The clamp actuator of a tow gripper hangs by its rear eye on an 8 mm pin, 15 mm below a steel cap plate. The eye is 20 mm wide, and the pin needs a support close to each side of it, fixed to the cap. The pin also runs through 8 mm holes in two side plates, which are welded to the cap and measure 74 mm over their outer faces. The cap's rear edge is 11 mm behind the pin. The actuator's gear case, wider than the eye, begins 13 mm below the pin's axis. The actuator pushes the pin upward with up to 1,800 N, shared by the two supports, at up to 16° from vertical. It is used indoors; 600 supports are required yearly.

Most of the push goes straight up into the cap, so each support is a short plate standing on edge under it. I use 5 mm S235. Half of 1,800 N on an 8 × 5 mm hole is 23 MPa, low enough for a pin that only rocks.

The foot is 22 mm long and so ends flush with the cap's rear edge, with room for a weld on both faces. At 16° the side force is about 250 N on each plate. At 15 mm it bends the foot with less than 10 MPa.

The free end reaches 10 mm past the hole's centre and has 9 mm corner radii. It clears the gear case by almost 3 mm. The plates are laser-cut, and the pair's holes and those of the side plates are reamed in line after welding, because the pin would bind in four separately made holes.

The model, in CadQuery:

```python
"""Hanger lug, drawn upside down: the pin's axis passes through the origin, and the foot at z = -15 is welded under the cap."""

import cadquery as cq

PLATE = 5
EYE_R = 10
CARRIER_US = (82, 125, 244)
CARRIER_VS = (-511, -466, -173)
CLAMP_HANG = (114, -188)

height = CARRIER_VS[2] - CLAMP_HANG[1]
foot = CARRIER_US[1] - CLAMP_HANG[0]

result = (
    cq.Workplane("YZ")
    .polyline([(foot, -height), (EYE_R, EYE_R), (-EYE_R, EYE_R), (-foot, -height)])
    .close()
    .extrude(PLATE / 2, both=True)
    .edges("|X and >Z")
    .fillet(EYE_R - 1)
    .faces(">X")
    .workplane(origin=(0, 0, 0))
    .hole(8)
)
```
